One horizontal pinion in a helicopter's gearbox drives two bevel wheels, one above it and one below, each with 79 teeth of module 4 and a 40 mm face, on a vertical axis that its own axis meets at x = 0. It turns at 3,020 rpm, 3.95 times as fast as the wheels, and passes on 696 N·m in equal halves; the torque comes from a spur wheel between x = 196 and 256 with an internal spline of module 1.5, 26 teeth and 25° flanks. Taper bearings of 45 × 75 × 20 mm at x = 176 to 196 and of 35 × 62 × 18 mm at x = 256 to 274 carry it, an M12 bolt with a washer clamps the stack from the far end, oil is sprayed on the teeth, and 24 are needed a year.

The ratio asks for 20 teeth. Each mesh takes 348 N·m at a mean radius of 35 mm, or 9.9 kN, which bends the teeth with about 220 MPa before shocks. That needs a hard surface on a tough core: 16MnCr5, case-hardened after cutting.

Pinion and shaft are one piece, since a joint would have to fit inside the 45 mm bearing. I turn the blank, mill the straight bevel teeth with a rounded root, and hob the spline. That root is one arc from flank to flank, at the heel 5 mm deep and of 2.5 mm radius, and it shrinks with the tooth toward the toe. The wheels' teeth reach 4 mm deep, and their tip edges would cut about 0.2 mm into the sides of an arc only 4.5 mm deep. At 3.8 mm deep, about where that cut would be worst, the edges sweep 2.04 mm to each side of the gap's middle; this root reaches 2.13 mm, so they pass 0.09 mm clear. Higher up they close on it only where they come onto the flank. A flat floor with corners of 1.2 mm would clear them too, but leave the tooth thinner at its foot, with a sharper notch.

The shaft steps down from the teeth: a 54 mm collar for the first bearing to sit against, the 45 mm seat, the 42 mm spline and the 35 mm seat. Bearing and spur wheel therefore all slide on from one end, and the M12 thread there is 24 mm deep.

Before the spline a neck of 34.5 mm lets the hob run out below the tooth roots. It is the weakest section in torsion, at 86 MPa.

CAD program (CadQuery, mm):

```python
"""Bevel pinion. Its axis, the brief's x, is z here; the origin is where it meets the wheels' axis."""

import math
import cadquery as cq

SIDES = (-1, 1)  # the two flanks of a tooth
CONE_GRIP = 0.03
PITCH = {12: 1.75}


def sin(degrees):
    return math.sin(math.radians(degrees))


def cos(degrees):
    return math.cos(math.radians(degrees))


def polar(r, angle):
    return r * cos(angle), r * sin(angle)


def eased(profile, size):
    """A half section (diameter, z), anticlockwise, as (radius, z) with its square outside corners chamfered."""
    points, out = [cq.Vector(d / 2, z) for d, z in profile], []
    for a, b, c in zip(points[-1:] + points, points, points[1:] + points[:1]):
        before, after = (b - a).normalized(), (c - b).normalized()
        if b.x > 0 and before.cross(after).z > 0.999 and min((b - a).Length, (c - b).Length) > 2.5 * size:
            out += [b - before * size, b + after * size]
        else:
            out.append(b)
    return [(p.x, p.y) for p in out]


def turned(profile, size):
    return cq.Workplane("XZ").polyline(eased(profile, size)).close().revolve(360, (0, 0, 0), (0, 1, 0))


def tapped(body, d, depth):
    """A blind tapped hole on the axis, into the top face."""
    pitch = PITCH[d]
    return (
        body.faces(">Z").workplane().circle(d / 2).cutBlind(-depth)
        .faces(">Z").workplane().circle((d - pitch) / 2).cutBlind(-(depth + 2.5 * pitch))
    )


SPLINE_M = 1.5
SPLINE_Z = 26
SPLINE_ANGLE = 25
INNER_D = SPLINE_M * (SPLINE_Z + 2)


def flank(module, teeth, r, pressure=20, play=0.0):
    """Half the angle that a tooth takes at radius r."""
    base = module * teeth / 2 * cos(pressure)
    involute = lambda a: math.degrees(math.tan(a) - a)
    return 90 / teeth - math.degrees(play / (module * teeth)) + involute(math.radians(pressure)) - involute(math.acos(min(base / r, 1)))


def toothed(plane, module, teeth, pressure=20):
    """The outline of a spur gear with a tooth on +x."""
    radii = [module * (teeth / 2 + k) for k in (-1.25, -0.6, 0, 0.5, 1)]
    half = [flank(module, teeth, r, pressure) for r in radii]
    gear = plane
    for middle in (360 * k / teeth for k in range(teeth)):
        up, down = ([polar(r, middle + side * h) for r, h in zip(radii, half)] for side in SIDES)
        gear = (
            gear.spline(up)
            .threePointArc(polar(radii[-1], middle), down[-1])
            .spline(down[::-1])
            .lineTo(*polar(radii[0], middle + 360 / teeth - half[0]))
        )
    return gear.close()


def spline_gaps(z0, z1, teeth=SPLINE_Z):
    plane = cq.Workplane("XY", origin=(0, 0, z0))
    return toothed(plane, SPLINE_M, teeth, SPLINE_ANGLE).moveTo(0, 0).circle(INNER_D).extrude(z1 - z0)


TAPER_35, TAPER_45 = (35, 62, 18), (45, 75, 20)  # 32007, 32009
SEAT_35, SEAT_45 = (size[0] + CONE_GRIP for size in (TAPER_35, TAPER_45))
BEVEL_M, PINION_TEETH, WHEEL_TEETH, BEVEL_FACE, BEVEL_PLAY = 4, 20, 79, 40, 0.5
CONE = BEVEL_M * math.hypot(PINION_TEETH, WHEEL_TEETH) / 2
TOE = 1 - BEVEL_FACE / CONE


def cone_angle(teeth):
    return math.degrees(math.asin(BEVEL_M * teeth / 2 / CONE))


def on_cone(teeth, share, height):
    """(diameter, z) of the point that lies so high above the pitch cone at the heel, drawn toward the apex by share; the apex is the origin."""
    angle = cone_angle(teeth)
    return 2 * share * (CONE * sin(angle) + height * cos(angle)), share * (CONE * cos(angle) - height * sin(angle))


def gap_flank(teeth):
    """One side of a tooth gap at the heel, (across, height): three points of the flank, tip first, and the middle of the round root."""
    virtual = teeth / cos(cone_angle(teeth))
    pitch_r = BEVEL_M * virtual / 2
    start = max(pitch_r * cos(20) + 0.05, pitch_r - 1.1 * BEVEL_M)
    points = [polar(r, 180 / virtual - flank(BEVEL_M, virtual, r, play=BEVEL_PLAY / 2)) for r in (pitch_r + 1.2 * BEVEL_M, pitch_r + 0.1 * BEVEL_M, start)]
    points = [(y, x - pitch_r) for x, y in points]
    return points + [(0, -1.25 * BEVEL_M)]  # so deep that the tip edges of the wheels' teeth clear the root's sides


def bevel_gaps(teeth):
    tip, middle, foot, root = gap_flank(teeth)
    angle = cone_angle(teeth)
    # square to the pitch cone's side, with local y as the height above it
    across = cq.Plane(origin=(0, 0, 0), xDir=(0, -1, 0), normal=(sin(angle), 0, cos(angle)))
    sections = []
    for share in (TOE - 0.02, 1.02):
        def at(p, side=1):
            return side * p[0] * share, p[1] * share
        sections.append(
            cq.Workplane(across).workplane(offset=share * CONE)
            .moveTo(*at(tip))
            .threePointArc(at(middle), at(foot))
            .threePointArc(at(root), at(foot, -1))
            .threePointArc(at(middle, -1), at(tip, -1))
            .close()
            .val()
        )
    gap = cq.Solid.makeLoft(sections, True)
    return cq.Workplane("XY").newObject(
        [gap.rotate(cq.Vector(0, 0, 0), cq.Vector(0, 0, 1), 360 * k / teeth) for k in range(teeth)]
    )


FRONT_BEARING_X = 176
SPUR_X = 208
SPUR_END = 256
SPUR_HUB_X, PINION_END = FRONT_BEARING_X + TAPER_45[2], SPUR_END + TAPER_35[2] - 0.5
PINION_TOE = on_cone(PINION_TEETH, TOE, -6)
BEVEL_PINION = [
    (0, PINION_TOE[1]), PINION_TOE,
    on_cone(PINION_TEETH, TOE, BEVEL_M), on_cone(PINION_TEETH, 1, BEVEL_M), on_cone(PINION_TEETH, 1, -7),
    (54, 168), (54, FRONT_BEARING_X),
    (SEAT_45, FRONT_BEARING_X), (SEAT_45, SPUR_HUB_X - 0.5),
    (34.5, SPUR_HUB_X - 0.5), (34.5, SPUR_X + 2),
    (INNER_D, SPUR_X + 2), (INNER_D, SPUR_END - 0.5),
    (SEAT_35, SPUR_END - 0.5), (SEAT_35, PINION_END), (0, PINION_END),
]

pinion = turned(BEVEL_PINION, 0.3)
pinion = tapped(pinion, 12, 24)
pinion = pinion.cut(bevel_gaps(PINION_TEETH))
pinion = pinion.cut(spline_gaps(SPUR_X + 2, SPUR_END - 0.5))

result = pinion
```
